This is the body of a user-replaceable projector lamp: it carries a 51 mm square, 5.5 mm thick glass bulb rim with its front at y 33.5 and a 43 x 5 mm round window just behind the front face at y 0, and it lets fan air in and out at the sides while it runs at about 130 °C itself. With x and z measured from the beam and y rearward, it meets projector pads at z -31.2 (x ±41, y 21 and x 28.5, y 88) through M3 x 10 captive screws with 2.6 mm waists and 4.5 mm retainers, a lid with 5 mm spigots at x ±31, y 26, z 31.8 and a 3 x 10 mm thread-forming screw through each, and a plug at y 98 that sits at z -7.9 on 2.2 mm screws at x ±12.3. The rim has a notch 2.4 mm wide and 1.5 mm deep in its lower edge at x 17. A perforated 0.2 mm steel screen, 38.4 mm high, lines each side wall and rests a 7 mm high tab in it at y 49.7, and two 3.2 mm leads run along the floor from the bulb to the plug. Two 0.5 mm spring strips need 1 mm behind the rim, a hand pulls downward with up to 50 N, and 30,000 are needed a year.

At 130 °C and 30,000 a year, this is an injection moulding in PPS with 40% glass. The top stays open so that bulb and window drop in and one core draws out. Three slides form the 40 mm front aperture and the side vents.

Four pads take the rim's front. Undrafted lands leave it 0.2 mm at each side, and stops stand 1.0 mm behind it for the springs. Walls are near 2 mm.

Each captive screw has a 3.4 mm hole and a 5.3 mm cup, so waist and retainer both float 0.4 mm. The cup's floor stops the retainer. One lid socket is round and the other is a slot, so the spigots locate without binding.

The plug sits on two towers, cored from below to keep their walls thin. The grip is a 27 mm wide tab with a pocket for the finger. Its 1.7 mm lip sees 50 × 4.8 × 6 / (23.6 × 1.7²) = 21 MPa.

The part in build123d (millimetres):

```python
"""Housing."""

from math import cos, radians, sin, tan
from build123d import *

WALL, RIB, INSIDE_R, PLAY, LEAD_IN = 2, 1.6, 0.5, 0.2, 0.6
DRAFT, RIB_DRAFT = 0.6, 1  # degrees
AXIS = 47.2  # height of the beam
BOX_X, BOX_LOW, BOX_TOP, BOX_R, APERTURE = 27.5, 19.7, 70.4, 1.2, 40
RAMP_Y, RAMP_END, RAMP_ANGLE = 10.5, 21.5, 10
BAND_X, BAND_PAD, BAND_TOP, BAND_T = (-24, 18.8), 2, 22, 0.3
ROOM_X, ROOM_Y = 25.2, 2.3
FLOOR_FALL, FLOOR_END = 1.5, 44  # the floor falls toward its step down to the tray
SIDE_X, SIDE_END, SIDE_TOP, SIDE_R, FOOT_R = 32.5, 53.5, 75.2, 14, 5
FLARE = [(BOX_X, 19), (28.7, 25.7), (SIDE_X, 32)]
VENT_Y, VENT_MID, VENT_H, VENT_R = 18, 30.6, 34.4, 5.5
RECESS_X, RECESS_Y, RECESS_H = 31.7, (30.8, 34.3), 40
RIDGE_Y, RIDGE_W, RIDGE_T, LEDGE_Y, LEDGE_T = 50.4, 1, 0.5, 17.5, 0.3
BOSS, BOSS_R, BOSS_BLEND, BOSS_LOW, BOSS_TOP = (31, 26), 4.1, 2.5, 65.5, 79
POST_X, POST_R, POST_TOP = 28.8, 3.5, 29
BOSS_PILOT, BOSS_DEEP, POST_CORE = 2.6, 11, 2.8
SPIGOT_D, SPIGOT_H, SPIGOT_FIT = 5, 1.4, 0.1  # under the cover's ears, in sockets of the bosses
BASE, PLATE_TOP, PLATE_X, RIM_TOP = 9, 11.2, 34, 14.7
TRAY_CORNER, TRAY_END, TRAY_ANGLE = 94.5, 106.5, 35
LEG_X, SHELF, APRON_Y, ARCH_R, GUSSET, GUSSET_Y = 30.5, 20, 29, 1.5, 4.6, 17.3
EAR_X, EAR_Y, EAR_TOP, EAR_R = 47, (16, 34), 12.5, 1.5
EAR_HOLE, EAR_HOLE_D = (42.5, 29.5), 3.5
MOUNTS = [(41, 21), (-41, 21), (28.5, 88)]  # on the M3 x 0.5 threads of the projector
CUP_D, CUP_TOP = 7.2, 16  # the rear cup is level with the others
CUP_BORE, CUP_FLOOR, CLEAR_HOLE = 5.3, PLATE_TOP, 3.4  # the retainer floats in the bore as far as the waist in the hole
GRIP_W, GRIP_Y, GRIP_R, GRIP_RIM, GRIP_DEEP, GRIP_EDGE = 27, 22.5, 2.7, 1.7, 4.8, 0.7
GRIP_BACK = [(APRON_Y - 0.3, -6), (APRON_Y, BASE - 1.5), (APRON_Y + 1.3, BASE)]
TOWER_X, TOWER_W, TOWER_Y, TOWER_TOP, BACK_TOP = 12.3, 7.6, (93, 106.2), 39.3, 37.3
TOWER_ROOF, TOWER_BOSS = 8, 6  # depth and length of the boss under the roof
PLUG_PILOT = 1.8
COMB, COMB_TOOTH, COMB_SLOT = (11, 63.5), (4, RIB, 6), 3  # grips the two leads
SEAT_X, SEAT_Y, SEAT_TOP, SEAT_ROOT, PAD_T, LAND_L = 23, 33.5, 26.5, 31, 1.8, 1.2
STOP_W, STOP_T, STOP_GAP = 4, 2.6, 0.5  # the rim can leave its pads by STOP_GAP
KEY_X, KEY_H = 17, 1.5
SEAM = 0.6
HOOD_Y = (32.2, 46.3)
COVER_TOP = BOSS_TOP + WALL
LENS_D = 43
CRADLE_X, CRADLE_Y, REST_X = 14, 7.4, 12
SCREEN_T = 0.2
MESH_PITCH = 2
FACETS = [(5, 8), (4, 29), (8, 0)]  # of the vent screen, which the side wall follows: columns of holes, flare in degrees
CREASE = 1.2  # from a bend of the screen to its next column of holes
TAB_Y = 49.7
TAB_H = 7
RIM = 51
RIM_T = 5.5
CLIP_T = 0.5
PLUG_Y, PLUG_W = 98, 9.4


def step(point, length, angle):
    """The point a length further on in plan, at an angle from +y toward +x."""
    return point[0] + length * sin(radians(angle)), point[1] + length * cos(radians(angle))


def slope(run, angle=DRAFT):
    return run * tan(radians(angle))


COLUMN = MESH_PITCH * sin(radians(60))
KNEES = [(ROOM_X, VENT_Y - 1)]
for columns, flare in FACETS[:2]:
    KNEES.append(step(KNEES[-1], 2 * CREASE + (columns - 1) * COLUMN, flare))
INNER_X = KNEES[2][0]
RIM_BACK = SEAT_Y + RIM_T
STOP_Y = RIM_BACK + CLIP_T + STOP_GAP
RIGHT, ABOVE = (Align.MIN, Align.CENTER), (Align.CENTER, Align.CENTER, Align.MIN)


def both_sides(points):
    return [*points, *((-x, y) for x, y in reversed(points))]


def pair(part):
    return [part, part.mirror(Plane.YZ)]


def across(y, z=AXIS):
    """The plane that faces the rear at y, with its origin on the beam."""
    return Plane((0, y, z), x_dir=(1, 0, 0), z_dir=(0, 1, 0))


def floor_low(y):
    return BOX_LOW - slope(y, FLOOR_FALL)


def ramp(y):
    return slope(y - RAMP_Y, RAMP_ANGLE)


def tray_outline(x, inset=0):
    corner = TRAY_CORNER - inset / cos(radians(TRAY_ANGLE))
    return [(x, corner + slope(SIDE_X - x, TRAY_ANGLE)), (SIDE_X - (TRAY_END - inset - corner) / tan(radians(TRAY_ANGLE)), TRAY_END - inset)]


def make_room():
    """The inside of the housing, from the window to the end of the tray."""
    with BuildPart() as room:
        with BuildSketch(Plane.XY.offset(PLATE_TOP)):
            rear = tray_outline(INNER_X + slope(TRAY_CORNER - KNEES[2][1]), WALL)
            Polygon(*both_sides([(ROOM_X, ROOM_Y), *KNEES, *rear]), align=None)
        extrude(amount=COVER_TOP - PLATE_TOP, taper=-DRAFT)
        with BuildSketch(Plane.YZ):
            Polygon((0, 0), (FLOOR_END + slope(floor_low(FLOOR_END) + WALL), 0), (FLOOR_END, floor_low(FLOOR_END) + WALL), (0, BOX_LOW + WALL), align=None)
        extrude(amount=EAR_X, both=True, mode=Mode.SUBTRACT)
    return room.part


def make_boss(x, radius, low, high, blend=0):
    """A round-nosed boss that grows out of the right wall."""
    y, lean = BOSS[1], slope(2 * radius, RIB_DRAFT)
    with BuildPart() as boss:
        with BuildSketch(Plane.XY.offset(low)) as plan:
            root = [(ROOM_X, VENT_Y), (BOX_X, VENT_Y), (BOX_X, y - radius - lean)] if blend else [(ROOM_X, y - radius - lean)]
            Polygon(*root, (x + radius, y - radius), (x + radius, y + radius), (ROOM_X, y + radius + lean), align=None)
            fillet(plan.vertices().group_by(Axis.X)[-1], radius - 0.1)
            if blend:
                fillet(plan.vertices().sort_by_distance((*root[-1], 0))[0], blend)
        extrude(amount=high - low)
        with BuildSketch(Plane.YZ.offset(ROOM_X)), Locations((y, AXIS)):
            Rectangle(VENT_H, 2 * (BOSS_LOW - AXIS))
        extrude(amount=3 * radius, taper=-RIB_DRAFT, mode=Mode.SUBTRACT)
    return boss.part


def make_cradle(root, reach, front, play):
    """A lip behind the window and two rests at its edge; root and reach are measured from the beam."""
    with BuildPart() as cradle:
        with BuildSketch(Plane.XY.offset(AXIS + root)):
            with Locations((0, CRADLE_Y + WALL / 2)):
                Rectangle(2 * CRADLE_X, WALL)
            with Locations(*both_sides([(REST_X, front)])):
                Rectangle(RIB, CRADLE_Y + RIB - front, align=(Align.CENTER, Align.MIN))
        extrude(amount=reach - root, taper=RIB_DRAFT)
        for y, depth, d in ((0, CRADLE_Y, LENS_D + play), (CRADLE_Y, 2 * WALL, APERTURE)):
            with BuildSketch(across(y)):
                Circle(d / 2)
            extrude(amount=depth, mode=Mode.SUBTRACT)
    return cradle.part


def make_wing():
    """Ear, bosses, ridge and ledge on the outside of the right wall."""
    with BuildPart() as wing:
        with BuildSketch(Plane.YZ.offset(LEG_X + 1)):
            Polygon((EAR_Y[0], BASE), (EAR_Y[1], BASE), (EAR_Y[1], EAR_TOP), (EAR_Y[0], EAR_TOP - slope(EAR_Y[1] - EAR_Y[0])), align=None)
        extrude(amount=EAR_X - LEG_X - 1)
        fillet(wing.edges().filter_by(Axis.Z).sort_by_distance((EAR_X, EAR_Y[0], BASE))[0], EAR_R)
        add(make_boss(BOSS[0], BOSS_R, AXIS, BOSS_TOP))
        add(make_boss(BOSS[0], BOSS_R, AXIS, BOX_TOP + ramp(RAMP_END), BOSS_BLEND))
        add(make_boss(POST_X, POST_R, BOX_LOW, AXIS))
        with Locations((SIDE_X, RIDGE_Y, BASE)):
            Box(2 * RIDGE_T, RIDGE_W, AXIS - TAB_H / 2 - PLAY - BASE, align=ABOVE)
        with Locations((BOX_X, LEDGE_Y, AXIS)):
            Box(2 * LEDGE_T, BOSS[1] - BOSS_R - LEDGE_Y, RECESS_H, align=(Align.CENTER, Align.MIN, Align.CENTER))
    return wing.part


def make_grip():
    """A rimmed tab for finger and thumb."""
    with BuildPart() as grip:
        with BuildSketch(Plane.XZ.offset(-GRIP_BACK[-1][0])) as outline:
            Rectangle(GRIP_W, SHELF, align=(Align.CENTER, Align.MIN))
            fillet(outline.vertices().group_by(Axis.Y)[0], GRIP_R)
        extrude(amount=GRIP_BACK[-1][0] - GRIP_Y, taper=RIB_DRAFT)
        fillet(grip.edges().group_by(Axis.Y)[0].sort_by(Axis.Z)[:-1], GRIP_EDGE)
        with BuildSketch(Plane.YZ):
            Polygon(*GRIP_BACK, (FLOOR_END, BASE), align=None)
        extrude(amount=GRIP_W, both=True, mode=Mode.SUBTRACT)
        with BuildSketch(across(GRIP_Y, (GRIP_RIM + floor_low(APRON_Y)) / 2)):
            RectangleRounded(GRIP_W - 2 * GRIP_RIM, floor_low(APRON_Y) - GRIP_RIM, GRIP_R - GRIP_RIM)
        extrude(amount=GRIP_DEEP, taper=RIB_DRAFT, mode=Mode.SUBTRACT)
    return grip.part


def make_seat():
    """Two uprights on the right wall, of which the vent leaves the ends: in front the pads and the lands that centre the rim, behind it the stops"""
    with BuildPart() as seat:
        with BuildSketch(Plane.XY.offset(AXIS + SEAT_TOP)):
            with Locations((SEAT_X, SEAT_Y - PAD_T)):
                Rectangle(SEAT_ROOT - SEAT_X, PAD_T + LAND_L, align=Align.MIN)
            with Locations((SEAT_X, STOP_Y + STOP_T)):
                Rectangle(SEAT_ROOT - SEAT_X, PAD_T, align=(Align.MIN, Align.MAX))
                Rectangle(STOP_W, STOP_T, align=(Align.MIN, Align.MAX))
        extrude(amount=BOX_LOW - AXIS - SEAT_TOP, taper=-DRAFT)
        # The faces that locate have no draft, and a lead-in
        with BuildSketch(Plane.XY.offset(AXIS + SEAT_TOP)) as slot:
            for x, y in ((RIM / 2 + PLAY, SEAT_Y), (SIDE_END, RIM_BACK)):
                with Locations((0, y)):
                    Rectangle(x, STOP_Y - y, align=Align.MIN)
        extrude(amount=-BOSS_TOP, mode=Mode.SUBTRACT)
        extrude(offset(slot.sketch, LEAD_IN, kind=Kind.INTERSECTION, mode=Mode.PRIVATE), -WALL, taper=20, mode=Mode.SUBTRACT)
    return seat.part


def make_fittings():
    """What stands inside the right half of the housing."""
    with BuildPart() as inner:
        # Seat, and the rest under the rim
        add(make_seat())
        with Locations((REST_X, SEAT_Y + RIM_T / 2, BOX_LOW)):
            Box(RIB, RIM_T + WALL, AXIS - RIM / 2 - BOX_LOW, align=ABOVE)
        # Tower of the plug, stepped down at the rear
        with BuildSketch(Plane.XY.offset(PLATE_TOP)), Locations((TOWER_X, sum(TOWER_Y) / 2)):
            RectangleRounded(TOWER_W, TOWER_Y[1] - TOWER_Y[0], WALL / 2)
        extrude(amount=TOWER_TOP - PLATE_TOP, taper=DRAFT)
        with Locations((0, PLUG_Y + PLUG_W / 2, BACK_TOP)):
            Box(SIDE_X, PLUG_W, PLUG_W, align=Align.MIN, mode=Mode.SUBTRACT)
        # Gusset between leg and floor
        for z, reach, thick in ((BOX_LOW, GUSSET, RIB + 2 * slope(BOX_LOW - BASE)), (BASE + 1, 0, RIB)):
            with BuildSketch(Plane.XY.offset(z)), Locations((LEG_X - reach, GUSSET_Y)):
                Rectangle(reach + 1, thick, align=RIGHT)
        loft()
    return inner.part


def make_openings():
    """What is taken out of the right half of the housing."""
    with BuildPart() as holes:
        # Vent, the notch for the screen's tab, the recess behind the bosses and the ear's hole
        with BuildSketch(Plane.YZ.offset(SEAT_X - 1)):
            with BuildLine():
                low, high = AXIS - VENT_H / 2, AXIS + VENT_H / 2
                FilletPolyline((VENT_MID, high), (VENT_Y, high), (VENT_Y, low), (VENT_MID, low), radius=VENT_R)
                CenterArc((VENT_MID, AXIS), VENT_H / 2, -90, 180)
            make_face()
        extrude(amount=SIDE_X - SEAT_X + WALL, dir=(1, 0, 0))
        with Locations((INNER_X, VENT_MID, AXIS)):
            Box(2 * WALL, TAB_Y + SCREEN_T / 2 - VENT_MID, TAB_H + 2 * PLAY, align=(Align.MIN, Align.MIN, Align.CENTER))
        with Locations((RECESS_X, sum(RECESS_Y) / 2, AXIS)):
            Box(WALL, RECESS_Y[1] - RECESS_Y[0], RECESS_H, align=(*RIGHT, Align.CENTER))
        with Locations((*EAR_HOLE, BASE)):
            Cylinder(EAR_HOLE_D / 2, EAR_TOP - BASE, align=ABOVE)
        # Pilot holes of the thread-forming screws
        for at, top, d, depth in ((BOSS, BOSS_TOP, BOSS_PILOT, BOSS_DEEP), ((TOWER_X, PLUG_Y), TOWER_TOP, PLUG_PILOT, TOWER_ROOF)):
            with BuildSketch(Plane.XY.offset(top)), Locations(at):
                Circle(d / 2)
            extrude(amount=-depth, taper=DRAFT)
        # Post and tower are cored from below
        with BuildSketch(Plane.XY.offset(BASE)), Locations((POST_X, BOSS[1])):
            Circle(POST_CORE / 2)
        extrude(amount=POST_TOP - WALL - BASE, taper=RIB_DRAFT)
        with BuildSketch(Plane.XY.offset(BASE)), Locations((TOWER_X, sum(TOWER_Y) / 2)):
            Rectangle(TOWER_W - 2 * RIB, TOWER_Y[1] - TOWER_Y[0] - 2 * WALL)
        extrude(amount=TOWER_TOP - TOWER_ROOF - BASE, taper=DRAFT)
        with BuildSketch(Plane.XY.offset(TOWER_TOP - TOWER_ROOF)), Locations((TOWER_X, PLUG_Y + TOWER_BOSS / 2)):
            Rectangle(TOWER_BOSS / 2, TOWER_Y[1] - WALL - PLUG_Y - TOWER_BOSS / 2 - 2 * PLAY, align=(Align.CENTER, Align.MIN))
        extrude(amount=BACK_TOP - WALL - TOWER_TOP + TOWER_ROOF, taper=DRAFT)
    return holes.part


room = make_room()
corners = room.edges().group_by(Axis.Z)[0] + room.edges().filter_by(lambda e: e.length > BOX_TOP - BOX_LOW and e.center().Y < ROOM_Y and abs(e.center().X) > 1)
with BuildPart() as housing:
    # Shell: the plan, cut to the side view
    with BuildSketch(Plane.XY.offset(BASE)) as plan:
        Polygon(*both_sides([(BOX_X, 0), *FLARE, *tray_outline(SIDE_X)]), align=None)
        fillet(plan.vertices().group_by(Axis.Y)[0], BOX_R)
    extrude(amount=BOSS_TOP - BASE)
    with BuildSketch(Plane.YZ) as side:
        Polygon((0, BOX_LOW), (APRON_Y + WALL, floor_low(APRON_Y + WALL)), (APRON_Y + WALL, BASE), (TRAY_END, BASE), (TRAY_END, PLATE_TOP),
                (TRAY_END - slope(RIM_TOP - PLATE_TOP, RIB_DRAFT), RIM_TOP), (SIDE_END, RIM_TOP), (SIDE_END, SIDE_TOP),
                (HOOD_Y[0] - SEAM, SIDE_TOP), (HOOD_Y[0] - SEAM, BOSS_TOP - SEAM), (BOSS[1], BOSS_TOP - SEAM),
                (BOSS[1], BOX_TOP + ramp(BOSS[1])), (RAMP_Y, BOX_TOP), (0, BOX_TOP), align=None)
        fillet(side.vertices().sort_by_distance((SIDE_END, SIDE_TOP, 0))[0], SIDE_R)
        fillet(side.vertices().sort_by_distance((SIDE_END, RIM_TOP, 0))[0], FOOT_R)
    extrude(amount=EAR_X, both=True, mode=Mode.INTERSECT)
    # Plinth and base plate
    with BuildPart() as plinth:
        with BuildSketch(Plane.XZ.offset(-FLARE[-1][1])) as section:
            Polygon(*both_sides([(SIDE_X, BASE), (SIDE_X, SHELF), (ROOM_X, BOX_LOW + WALL / 2)]), align=None)
        extrude(amount=FLARE[-1][1] - EAR_Y[0], dir=(0, -1, 0))
        draft(plinth.faces().filter_by(Axis.X), section.workplanes[0], DRAFT)
    with BuildSketch(Plane.XY.offset(BASE)):
        Polygon(*both_sides([(PLATE_X, APRON_Y), *tray_outline(PLATE_X)]), align=None)
    extrude(amount=PLATE_TOP - BASE)
    add(pair(make_wing()))
    add(room.fillet(INSIDE_R, corners), mode=Mode.SUBTRACT)
    # An arch before the apron; behind it a hollow
    with BuildPart(mode=Mode.SUBTRACT):
        with BuildSketch(Plane.XY.offset(BASE)):
            for front, rear in ((0, APRON_Y), (APRON_Y + WALL, FLOOR_END - WALL)):
                with Locations((0, (front + rear) / 2)):
                    RectangleRounded(2 * LEG_X, rear - front, ARCH_R)
        extrude(amount=BOX_LOW - BASE, taper=DRAFT)
        split(bisect_by=Plane((0, 0, BOX_LOW), z_dir=(0, slope(1, FLOOR_FALL), 1)), keep=Keep.BOTTOM)
    add(make_grip())
    # Front: band with its pad, the window's cradle and the aperture
    with Locations((BAND_X[0], 0, BOX_LOW)):
        Box(BAND_X[1] - BAND_X[0], 2 * BAND_T, BAND_TOP - BOX_LOW, align=(*RIGHT, Align.MIN))
    with Locations((BAND_X[1], 0, BOX_LOW)):
        Box(BAND_PAD, 4 * BAND_T, BAND_TOP - BOX_LOW, align=(*RIGHT, Align.MIN))
    add(make_cradle(BOX_LOW + WALL / 2 - AXIS, -CRADLE_X, WALL / 2, PLAY / 2))
    with BuildSketch(across(0)):
        Circle(APERTURE / 2)
    extrude(amount=ROOM_Y, mode=Mode.SUBTRACT)
    add(pair(make_fittings()))
    # The key that lets the bulb in one way round only, and the comb for the leads
    with Locations((KEY_X, SEAT_Y + RIM_T / 2, BOX_LOW)):
        Box(RIB, RIM_T, AXIS - RIM / 2 + KEY_H - 2 * PLAY - BOX_LOW, align=ABOVE)
    with BuildSketch(Plane.XY.offset(PLATE_TOP)), Locations(COMB), GridLocations(0, COMB_SLOT + RIB, 1, 3):
        RectangleRounded(*COMB_TOOTH[:2], INSIDE_R)
    extrude(amount=COMB_TOOTH[2], taper=DRAFT)
    # Back wall between the towers
    with BuildSketch(Plane.XY.offset(PLATE_TOP)), Locations((0, TOWER_Y[1] - WALL / 2)):
        Rectangle(2 * TOWER_X, WALL)
    extrude(amount=BACK_TOP - PLATE_TOP, taper=DRAFT)
    add(pair(make_openings()), mode=Mode.SUBTRACT)
    # A round socket and a slot for the cover's spigots
    with BuildSketch(Plane.XY.offset(BOSS_TOP)):
        with Locations(BOSS):
            Circle((SPIGOT_D + SPIGOT_FIT) / 2)
        with Locations((-BOSS[0], BOSS[1])):
            SlotCenterToCenter(2 * PLAY, SPIGOT_D + SPIGOT_FIT)
    extrude(amount=-SPIGOT_H - PLAY, mode=Mode.SUBTRACT)
    # Cups that take the threads of the captive screws when they are loose
    with Locations(*[(x, y, PLATE_TOP) for x, y in MOUNTS]):
        Cone(CUP_D / 2, CUP_D / 2 - slope(CUP_TOP - PLATE_TOP, RIB_DRAFT), CUP_TOP - PLATE_TOP, align=ABOVE)
    for d, end in ((CUP_BORE, CUP_TOP), (CLEAR_HOLE, BASE)):
        with BuildSketch(Plane.XY.offset(CUP_FLOOR)), Locations(*MOUNTS):
            Circle(d / 2)
        extrude(amount=end - CUP_FLOOR, taper=-DRAFT, mode=Mode.SUBTRACT)

result = housing.part
```
